- Gives a rubber lip seal a durable track inside the mouth of a cast aluminium housing, and can be renewed with the seal.
- Datum: the housing's end face.
- Pocket in the housing: 76.75 mm bore, 4 mm deep, ending at a step down to 75.2 mm.
- Seal: needs a 75.6 mm running bore. Its lip flares toward the mouth, is 76.4 mm across when free and touches about 1 mm inside the mouth. The housing slides over the seal, mouth first, and so meets the lip's narrow root before its edge.
- Motion: 30 rpm at most, with grease.
- Grinding dust and spray reach the mouth.
- Quantity: 900 a year.

Pocket and seal leave little more than half a millimetre of wall. The questions are what surface the lip runs on and how so thin a ring is made and held.

The lip moves slowly, π × 75.6 × 0.5 = 119 mm/s, but grit gets under it. Hard-anodised 6061 gives a hard track and expands with the aluminium housing.

The ring is 76.6 mm outside and 75.6 mm inside, a 0.5 mm wall. That leaves 0.15 mm on the diameter for the anodic coat and adhesive. It is 4 mm long and rests against the pocket's step.

A 0.3 mm chamfer at the mouth leads the seal in and ends before the lip's track.

A loose ring this thin would go oval in a chuck. It is turned inside and out on the end of a stiff tube, then parted off.

The part in build123d (millimetres):

```python
"""Small wear ring. z runs into the housing, whose end face lies at z = 0.6."""

from types import SimpleNamespace
from build123d import *

EDGE = 0.3
SEAM_GAP = 0.6
SPIGOT = 1.5  # centring steps inside the module
GAP_DEPTH = 2
WEAR_WALL, WEAR_BOND = 0.5, 0.15  # the wear ring, and room for its coat and its adhesive
SEAL_WIDTH = 4
RING_HEIGHT = 2
RING_GAP = 1.4
HUB_GRIP, HUB_WEB, HUB_CLEAR, ENCODER_SHIM = 6, 1.5, 1, 0.5  # the output encoder's hub on the wire tube, and the shim that sets its air gap
BOARD_THICKNESS = 1.6
CAP_WALL = 2
COVER_RIM = 1.6
GASKET_SQUEEZED = 1
LARGE = SimpleNamespace(  # J1 to J3
    name="Large", shell_d=116, branch_d=115, branch_z=74, branch_x=64, shell_top=135, cap_top=137, blend=8,
    ring_d=116, ring_bore=96, cap_circle=106, cap_screw=2.5, cap_screw_length=10, branch_marks=(0,),
    recess_d=113, rim_bore=99, rim_z=118, room_d=106, ledge=7, ledge_circle=85, gear_room=34,
    screw=4, small_screw=3, face_circle=102, face_thread=8.5, face_drill=12.5, pilot_d=92, dowel=4,
    flange_d=110, flange_t=5, gap_ring=107.6, tube_d=17, tube_bore=14, tube_seal_d=23, tail_bearing=(17, 23, 4),
    size=25, gear_d=110, hat_d=88, hat_t=3.3, teeth_d=63.5, race_d=89, roller=3.8, outer_top=28,
    spline_d=85, spline_t=10, spline_circle=77, spline_screws=12, cam_t=8, cam_web=4.5, cam_circle=32,
    plate_d=93, plate_t=8.5, plate_spigot=76, seal_d=50, front_bearing=(40, 52, 7), rear_bearing=(30, 42, 7),
    housing_d=76, housing_flange=5, rear_wall=9.5, shaft_bore=20, wave_spring=(35, 41, 0.5), lead_r=31.2, lead_hole=5.5,
    stator_d=70, stack=25, winding=4, stator_bore=51, stator_rim=2, rotor_bore=40,
    brake_d=56, brake_length=15, brake_circle=49, brake_screw=3, rotor_ring=(42, 50), output_ring=34, output_track=27, encoder_hub=22,
    standoff=22, standoff_circle=64.6, board_d=75, board_flat=31, bundle=3.4, side_tie=(46, -4, 106),
    face_screw_length=35, long_screw=20, cam_screw_length=10, keeper_length=12, brake_screw_length=16, ledge_pin=5, ledge_pin_length=16,
    rated=138, peak=150)  # the motor's 1.73 N m all day through a gear of 80%, within the gear's 140. The controller sets the peak
SMALL = SimpleNamespace(  # J4 to J6
    name="Small", shell_d=81, branch_d=80, branch_z=56, branch_x=46, shell_top=102, cap_top=102, blend=7,
    ring_d=77.6, ring_bore=63, cap_circle=71.6, cap_screw=2, cap_screw_length=8, branch_marks=(0, 270),
    recess_d=78, rim_bore=67.2, rim_z=89, room_d=72, ledge=6.5, ledge_circle=61, gear_room=24,
    screw=3, small_screw=2.5, face_circle=64, face_thread=6, face_drill=8, pilot_d=55, dowel=3,
    flange_d=74, flange_t=4, gap_ring=71.6, tube_d=10, tube_bore=8, tube_seal_d=14, tail_bearing=(10, 15, 4),
    size=14, gear_d=70, hat_d=54, hat_t=2.4, teeth_d=35.6, race_d=53.6, roller=2.8, outer_top=20,
    spline_d=50, spline_t=6, spline_circle=44, spline_screws=8, cam_t=5, cam_web=3, cam_circle=19.5,
    plate_d=68, plate_t=6, plate_spigot=53, seal_d=32, front_bearing=(25, 32, 4), rear_bearing=(20, 27, 4),
    housing_d=55, housing_flange=4, rear_wall=6.5, shaft_bore=12.5, wave_spring=(23, 26, 0.35), lead_r=21.9, lead_hole=4,
    stator_d=50, stack=8, winding=4, stator_bore=35, stator_rim=1.6, rotor_bore=26,
    brake_d=39, brake_length=12, brake_circle=34, brake_screw=2, rotor_ring=(32, 38), output_ring=29, output_track=22.5, encoder_hub=14,
    standoff=20, standoff_af=5, standoff_circle=45.6, board_d=54, board_flat=22, bundle=3, side_tie=(28, 0, 82),
    face_screw_length=25, long_screw=16, cam_screw_length=8, keeper_length=10, brake_screw_length=12, ledge_pin=4, ledge_pin_length=12,
    rated=14, peak=28)  # the gear's largest average torque; the motor could give 17
for J in (LARGE, SMALL):  # the stack, from the seam to the cap
    J.seal_bore = J.gap_ring + 2 * GAP_DEPTH
    J.gap_ring_z = J.flange_t / 2 + 0.2
    J.wear_seat, J.wear_top = J.seal_bore + 2 * WEAR_WALL + WEAR_BOND, J.flange_t + 0.6
    J.gear_bore = J.seal_bore - 0.4
    J.hat_top = J.flange_t + J.hat_t
    J.inner_top = J.outer_top + 1
    J.spline_top = J.inner_top + J.spline_t
    J.cam_top = J.spline_top - 2
    J.cam_z = J.cam_top - J.cam_t
    J.shaft_z = J.cam_z + J.cam_web
    J.seal_z = J.spline_top - SPIGOT
    J.front_bearing_z = J.seal_z + SEAL_WIDTH + 1
    J.plate_end = J.front_bearing_z + J.front_bearing[2]
    J.plate_top = J.spline_top + J.plate_t
    J.ledge_z = J.plate_top + J.housing_flange
    J.ledge_top = J.ledge_z + J.ledge
    J.pin_seat = J.plate_t - 1.5  # of the ledge pin, in the front plate
    J.pin_entry = J.ledge_pin_length - J.pin_seat - J.housing_flange  # and in the shell
    J.stack_z = J.plate_end + 1 + J.winding
    J.stack_top = J.stack_z + J.stack
    J.rear_bearing_z = J.stack_top + J.winding + 1
    J.spring_z = J.rear_bearing_z + J.rear_bearing[2]
    J.brake_z = J.rear_bearing_z + J.rear_wall
    J.brake_top = J.brake_z + J.brake_length
    J.brake_seat = J.rear_bearing[0] - 0.5
    J.ring_seat = J.rear_bearing[0] - 2  # also across the brake's two flats
    J.ring_z = J.brake_top + 0.5
    J.board_z = J.brake_z + J.standoff
    J.board_top = J.board_z + BOARD_THICKNESS
    J.disc_top = J.board_z - RING_GAP
    J.disc_z = J.disc_top - RING_HEIGHT
    J.shaft_top = J.shim_z = J.disc_z - ENCODER_SHIM
    J.tube_z, J.tube_top = 2, J.shim_z - HUB_WEB
    J.encoder_hub_z = J.tube_top - HUB_GRIP
    J.tail_bearing_top = J.encoder_hub_z - HUB_CLEAR
    J.tail_bearing_z = J.tail_bearing_top - J.tail_bearing[2]
    J.hub_top = J.flange_t + 8
    J.seal_track = J.front_bearing[0] - 0.1  # the front bearing passes over it untouched
    J.beside = J.bundle / 2 + 2.2  # from a bundle to the post that it is tied to
    J.cover_z = J.cap_top - CAP_WALL - COVER_RIM
    J.recess_z = J.cover_z - GASKET_SQUEEZED


def corners(steps):
    """(radius, z) round a half section that is given as (diameter, z) or (diameter, z, chamfer)."""
    spots, out = [Vector(d / 2, z) for d, z, *_ in steps], []
    for k, (here, step) in enumerate(zip(spots, steps)):
        near = (spots[k - 1], spots[(k + 1) % len(spots)])
        out += [here + (other - here).normalized() * step[2] for other in near] if len(step) > 2 else [here]
    return [(round(p.X, 4), round(p.Y, 4)) for p in out]


def half_section(steps):
    with BuildSketch(Plane.XZ) as sketch:
        Polygon(*corners(steps), align=None)
    return sketch.sketch


def wear_ring_steps(J):
    d = J.wear_seat - WEAR_BOND
    return [(J.seal_bore, SEAM_GAP, EDGE), (d, SEAM_GAP), (d, J.wear_top), (J.seal_bore, J.wear_top)]


BOARD_FLATS = (0, 240)  # where the bus and the motor's leads pass the board's rim
MOTOR_SIDE = Rot(0, 0, BOARD_FLATS[1])
LARGE.sockets = {"J1": Pos(26, 0), "J2": Rot(0, 0, 128) * Pos(24, 0) * Rot(0, 0, -90), "J3": MOTOR_SIDE * Pos(25.5, 0), "J4": MOTOR_SIDE * Pos(27.5, 12.5), "J5": MOTOR_SIDE * Pos(27, -14)}
SMALL.sockets = {"J1": Pos(18.5, 0), "J2": Rot(0, 0, 120) * Pos(21, 0), "J3": MOTOR_SIDE * Pos(18.5, 0), "J4": MOTOR_SIDE * Pos(18.5, 10), "J5": MOTOR_SIDE * Pos(18.7, -11)}
J = SMALL

with BuildPart() as part:
    revolve(half_section(wear_ring_steps(J)))

result = part.part
```
